- Tip of a roughness pickup that enters bores down to 7 mm. It holds the skid that rides on the work and shields the stylus.
- Datum: front face on the nose tube's axis, which runs 3.5 mm above the work.
- Nose tube: 2.5 mm outside, 2 inside, ending 4 mm behind the datum.
- Skid: carbide, 1.2 mm wide and high, 2.2 long, flush with the front face and touching the work.
- Stylus: 0.5 mm shank, upright, 3 mm behind the datum. It is bonded into its arm from above after this part is on.
- Arm: 1.2 mm tube on the nose axis, ending 2 mm behind the datum. It must stop after sinking 0.18 mm, so that only the diamond's 0.25 mm high cone can show below the skid. Upward it moves 0.42 mm.
- A jam pushes 25 N along the nose.
- Per year 2,000, for oily workshops.

In a 7 mm bore the wall curves up beside the skid, and that shapes the section. The sole is 2.4 mm wide and 0.4 above the skid's lowest line. At its corners the wall has risen 3.5 - √(3.5² - 1.2²) = 0.21 mm, so it clears. A sole as wide as the 4.2 mm head would meet a rise of 0.7 and foul. The sides therefore slope, and the top is round.

It is turned and milled from stainless 303, which machines well at this size and doesn't rust.

The arm's room is a 2 mm bore, raised 0.22 mm above the nose axis. Below the arm that leaves 1 - 0.6 - 0.22 = 0.18 mm, which is the stop; above it leaves 0.62.

A 1.25 mm groove holds the skid. A 1.2 mm cross hole runs right through, so the stylus can be bonded from above and moves freely. The nose seat is 2.55 mm, 2.5 deep; a jam shears its bond by 25 / (3.14 x 2.5 x 2.5) = 1.3 MPa. A 2.5 mm nub stands 0.5 mm out in front.

The model, in build123d:

```python
"""Skid head. The origin is the datum; z runs rearward along the nose axis and y is up."""

from build123d import *

NOSE_Z = 3.5
NOSE_D = 2.5
NOSE_BORE = 2
BOND = 0.05
HEAD_L = 6.5
HEAD_W = 4.2
HEAD_NUB = 0.5
HEAD_SOLE, HEAD_SOLE_W, HEAD_SEAT, HEAD_ROOM, STYLUS_AT, STYLUS_HOLE = 0.4, 2.4, 2.5, 5.3, 3, 1.2
STYLUS_DROP = 0.18  # only the diamond's cone stands below the skid, so it rides out of grooves
SKID_W = 1.2
SKID_H = 1.2
LEVER_D = 1.2
ROOM_RISE = (NOSE_BORE - LEVER_D) / 2 - STYLUS_DROP
STAND = (Align.CENTER, Align.CENTER, Align.MIN)


def block(x0, x1, y0, y1, z0, z1, mode=Mode.ADD):
    with Locations(((x0 + x1) / 2, (y0 + y1) / 2, (z0 + z1) / 2)):
        Box(abs(x1 - x0), abs(y1 - y0), abs(z1 - z0), mode=mode)


def round_bar(d, z0, z1, mode=Mode.ADD):
    with Locations((0, 0, z0)):
        Cylinder(d / 2, z1 - z0, align=STAND, mode=mode)


def holes(d, depth, places, way=(0, 0, -1)):
    with Locations(*[Plane(place, z_dir=way) for place in places]):
        Cylinder(d / 2, depth, align=STAND, mode=Mode.SUBTRACT)


def head_outline():
    half, sole = HEAD_W / 2, HEAD_SOLE - NOSE_Z
    with BuildSketch() as outline:
        with BuildLine():
            ThreePointArc((half, 0), (0, half), (-half, 0))
            Polyline((-half, 0), (-HEAD_SOLE_W / 2, sole), (HEAD_SOLE_W / 2, sole), (half, 0))
        make_face()
    return outline.sketch


with BuildPart() as head:
    extrude(head_outline(), amount=HEAD_L)
    round_bar(NOSE_D, -HEAD_NUB, 0)
    holes(NOSE_D + BOND, HEAD_SEAT, [(0, 0, HEAD_L)])
    holes(NOSE_BORE, HEAD_ROOM, [(0, ROOM_RISE, HEAD_L)])
    block(-(SKID_W + BOND) / 2, (SKID_W + BOND) / 2, -NOSE_Z, SKID_H - NOSE_Z, 0, HEAD_L, Mode.SUBTRACT)
    holes(STYLUS_HOLE, 2 * NOSE_Z, [(0, -NOSE_Z, STYLUS_AT)], (0, 1, 0))  # the stylus is bonded through its upper end

result = head.part
```
